The switchgear of a robot cell stands on the cell's deck, between the arm's column and the operator's post. Design the housing, without its door. Positions are from the column's axis: x across the deck, y along it.

- Room along y: from the column's foot at -93 to the post at -648.
- The deck's top is 180 mm above the floor.
- Deck threads: M6 at x -40 and 70, y -554 and -134; M5 for earth at x 40, y -185.
- Cables rise through deck openings, 70 mm in x by 50 mm in y, at x 0, y -400 and -250.
- Inside: a mounting plate 430 mm square, its face 15.4 mm from the back wall's outside, with gear up to 112 mm deep and wires in front of it.
- Eight steel blocks, 25.4 mm square and 12 mm thick with an M5 thread, are parts of their own and are welded in after folding: four on the back wall, 400 mm apart each way, for the plate, and four in the corners of the open rim for the door.
- The isolator faces the post. It needs a 22.5 mm hole with a 3.2 mm key notch and four screws on a 38 mm circle, and stands out 38 mm.
- A snap-in air filter needs a 92 mm square cut-out.
- Dry indoor air; 40 a year.

The housing is a plain open box in dry air, so painted DC01 sheet is enough. I cut one blank of 1.52 mm by laser, with every opening in it, and fold up four walls. They meet edge to edge at the corners, 0.3 mm apart.

The inside sets the depth. With the door on it is 190 mm, which leaves about 60 mm in front of the deepest gear for wires and plugs.

Along the deck it is 496 mm, from y -592 to -96. That takes the 430 mm plate and leaves 56 mm to the post. The isolator uses 38 of these, so it sits toward the door, where its knob can be reached past the post. It is 508 mm high.

The floor repeats the deck's pattern: four 6.6 mm holes, one of 5.5 mm for earth, and the two cable openings. The paint is masked round the earth hole, so that the lead's ring lies on bare metal. The isolator is high in the end wall. The filter is below it, but still in the upper half, where the air is warm.

The isolator switches the cell's mains, so EN 60204-1 wants its handle within easy reach, 600 to 1900 mm above the floor. It is at 640 mm, and 50 mm toward the door from the deck's middle line. Low in the wall, at 276 mm, it would be 324 too low, and on the middle line the post would stand 18 mm in front of the whole knob. Here the knob's middle is 12 mm past the post's side, where a hand gets to it. The filter's cut-out is at 530 mm, which leaves 20 mm between its frame and the isolator's plate.

The isolator's contact block covers the mounting plate's upper screw at that end, so the plate goes in first. The cord and the wires to the isolator need up to 364 mm more length than at 276 mm, which I ask of the wiring's designer.

The part in CadQuery (millimetres):

```python
"""Cabinet, drawn lying on its back wall. The origin is the middle of that wall's outside, at the brief's x -95, y -344 and 254 above the deck.
x runs along the deck (the brief's y), y runs up, and z runs toward the door (the brief's x)."""

import cadquery as cq

CLEAR = {2.5: 2.9, 3: 3.4, 4: 4.5, 5: 5.5, 6: 6.6, 8: 9, 10: 11}  # ISO 273 medium
SHEET = 1.52
SKIN = 1.9
DECK_Z = 180
CABLE_HOLE = (70, 50)
CABLE_HOLE_YS = (-400, -250, 160)
CABINET_W, CABINET_L, CABINET_H, CABINET_Y = 190, 496, 508, -344
VENT_HOLE = 92
CABINET_VENT_Z = 530
ISOLATOR_X, ISOLATOR_Z = 50, 640  # past the post's side, and 600 to 1900 above the floor (EN 60204-1)
BUTTON_HOLE = 22.5
KEY_W, KEY_REACH, ISOLATOR_CIRCLE = 3.2, 24.1, 38  # IEC 60947-5-1 key notch, and four screws under the knob

FRAME_EARTH = (40, -185)
CABINET_DEEP = CABINET_W - SKIN


def folded(length, width):
    """Sheet bent up at both ends of its length, with an inside radius of one thickness."""
    low = (True, True, False)
    outside = cq.Workplane("XY").box(length, width, CABINET_DEEP, centered=low).edges("|Y and <Z").fillet(2 * SHEET)
    inside = (
        cq.Workplane("XY", origin=(0, 0, SHEET))
        .box(length - 2 * SHEET, width, CABINET_DEEP, centered=low)
        .edges("|Y and <Z")
        .fillet(SHEET)
    )
    return outside.cut(inside)


a, b = (CABINET_L - SHEET) / 2, (CABINET_H - SHEET) / 2
tray = folded(CABINET_L, CABINET_H - 4 * SHEET).union(
    folded(CABINET_H, CABINET_L - 4 * SHEET).rotate((0, 0, 0), (0, 0, 1), 90)
)

# The walls reach further into the corners above the bends
rim = cq.Workplane("XY", origin=(0, 0, 3 * SHEET))
tray = tray.union(
    rim.pushPoints([(-a, 0), (a, 0)]).rect(SHEET, CABINET_H - 2 * SHEET - 0.4).extrude(CABINET_DEEP - 3 * SHEET)
).union(
    rim.pushPoints([(0, -b), (0, b)]).rect(CABINET_L - 2 * SHEET - 0.4, SHEET).extrude(CABINET_DEEP - 3 * SHEET)
)

# End wall: vent and isolator, placed by the brief's x and z
end = cq.Workplane(
    cq.Plane((-CABINET_L / 2, -DECK_Z - CABINET_H / 2, CABINET_W / 2), (0, 0, 1), (-1, 0, 0))
)
switch = end.center(ISOLATOR_X, ISOLATOR_Z)
tray = (
    tray.cut(end.center(0, CABINET_VENT_Z).rect(VENT_HOLE, VENT_HOLE).extrude(-SHEET).edges("|X").fillet(1))
    .cut(switch.circle(BUTTON_HOLE / 2).extrude(-SHEET))
    .cut(switch.center(0, KEY_REACH - BUTTON_HOLE / 2 - 2).rect(KEY_W, 4).extrude(-SHEET))
    .cut(switch.polarArray(ISOLATOR_CIRCLE / 2, 45, 360, 4).circle(4 / 2).extrude(-SHEET))
)

# Floor: screws, earth and cables, placed by the brief's x and y
floor = cq.Workplane(
    cq.Plane((-CABINET_Y, SHEET - CABINET_H / 2, CABINET_W / 2), (0, 0, 1), (0, 1, 0))
)
tray = (
    tray.cut(floor.center(15, CABINET_Y).rarray(110, 420, 2, 2).circle(CLEAR[6] / 2).extrude(-SHEET))
    .cut(floor.center(*FRAME_EARTH).circle(CLEAR[5] / 2).extrude(-SHEET))
    .cut(
        floor.pushPoints([(0, y) for y in CABLE_HOLE_YS[:2]])
        .rect(*CABLE_HOLE)
        .extrude(-SHEET)
        .edges("|Y")
        .fillet(12)
    )
)

result = tray
```
